- Covers both power holes of a mains socket. Two plug pins together must open it; a single probe must not.
- Datum: socket centre on the tray floor; x along the hole line, y the way it opens.
- Holes: 5.5 mm at x ±9.5. Pins: 4.8 mm; the plug may lean 5°.
- Tray: 26.5 wide, from y −2.9 to 13.6, roof at z 9.7. A track 1.9 wide runs along y between 0.7 high ribs. A stop, 7 wide, stands at y 12.3.
- Hollows 0.6 deep in the floor at x 7.75 to 13.25, both sides, for y −2.9 to 3.2.
- Return spring: 4 mm across, axis z 5.2, 15 long when shut, its far end at y 13.6; 0.9 to 2.4 N.
- Flame-retardant; 600,000 a year.

Equal pushes should slide it and a one-sided push should tip it. So it is a 26 mm wing on a keel only 1.5 mm wide, moulded in PA6 V0, which slides well unlubricated.

Each wing has a 53° ramp, 4.9 mm long and 6.5 mm high. With the same friction on ramp and floor the wedge locks at tan 26.5° = 0.50; a 45° ramp would lock at 0.41.

Shut, the feet of the wings reach 0.15 mm past the holes in y and 0.75 mm in x. A 4.8 mm pin pushes the front edge 2.9 + 2.4 = 5.3 mm aside, which leaves 1.2 mm before the stop.

The keel is 1.1 mm high. A probe on one side tips the piece by about 8°, and that wing sinks 0.6 mm into its hollow and jams. The wing ends lean in by 15° to clear the tray as it tips.

A hub in the middle, 7 mm wide, holds the spring in a bed that is open at the top, and meets the stop.

The part in OpenSCAD (millimetres):

```openscad
// Shutter. The tray floor, the brief's datum, lies at z = 13.8 here.

$fn = 96;

HEIGHT = 40;
WALL = 2;
DRAFT = 1;
WELL_DEPTH = 15;
WELL_FLOOR = HEIGHT - WELL_DEPTH;
UNDER_WELL = WELL_FLOOR - WALL;
CARRIER_Z = 13.8;
SHUTTER_W = 26;
SHUTTER_L = 5.8;
HUB_W = 7;
HUB_BACK = 5.8;
RAMP = 4.9;
RAMP_ANGLE = 53;
LAND = 0.5;
WING_LEAN = 15;
KEEL_W = 1.5;
KEEL_H = 1.1;
SPRING_D = 4;
SPRING_FITTED = 15;
SPRING_SEAT = -1.4;
SPRING_Z = 19;
WING_Z = CARRIER_Z + KEEL_H + 0.1;
TRAY_BACK = SPRING_SEAT + SPRING_FITTED;
TRAY_TOP = UNDER_WELL + 0.5;
EPS = 0.01;

front = -SHUTTER_L / 2;
rise = RAMP * tan(RAMP_ANGLE);
hub_l = HUB_BACK - front;
hub_y = (HUB_BACK + front) / 2;

// A block on z = 0 whose sides lean in by an angle along x and along y
module drafted(size, h, lean = [DRAFT, DRAFT]) {
    linear_extrude(height = h, scale = [
        1 - 2 * h * tan(lean[0]) / size[0],
        1 - 2 * h * tan(lean[1]) / size[1]
    ])
        square(size, center = true);
}

// The room of a shutter spring, open upward.
module spring_bed(start) {
    length = TRAY_BACK - start + 0.2;
    translate([0, start - 0.1 + length / 2, TRAY_TOP])
        mirror([0, 0, 1])
            drafted([SPRING_D + 0.5, length], TRAY_TOP - (SPRING_Z - SPRING_D / 2 - 0.1));
}

// Two steep ramps on a narrow keel: two pins drive it aside, even if the plug leans 5 degrees; one probe tips it into a catch
module wings() {
    // the ends lean in, to clear the tray's walls and roof as it tips
    translate([0, 0, WING_Z])
        drafted([SHUTTER_W, SHUTTER_L], LAND + rise, [WING_LEAN, DRAFT]);
}

module ramps() {
    run = RAMP + EPS;
    top = run * tan(RAMP_ANGLE);
    translate([0, front, WING_Z + LAND])
        rotate([90, 0, 90])
            linear_extrude(height = SHUTTER_W + 2 * EPS, center = true)
                polygon([[0, 0], [run, top], [0, top]]);
}

module hub() {
    translate([0, hub_y, WING_Z])
        drafted([HUB_W, hub_l], TRAY_TOP - 0.6 - WING_Z);
}

module keel() {
    translate([0, hub_y, WING_Z])
        mirror([0, 0, 1])
            linear_extrude(height = KEEL_H)
                square([KEEL_W, hub_l], center = true);
}

module shutter() {
    difference() {
        union() {
            difference() {
                wings();
                ramps();
            }
            hub();
        }
        spring_bed(SPRING_SEAT);
    }
    keel();
}

shutter();
```
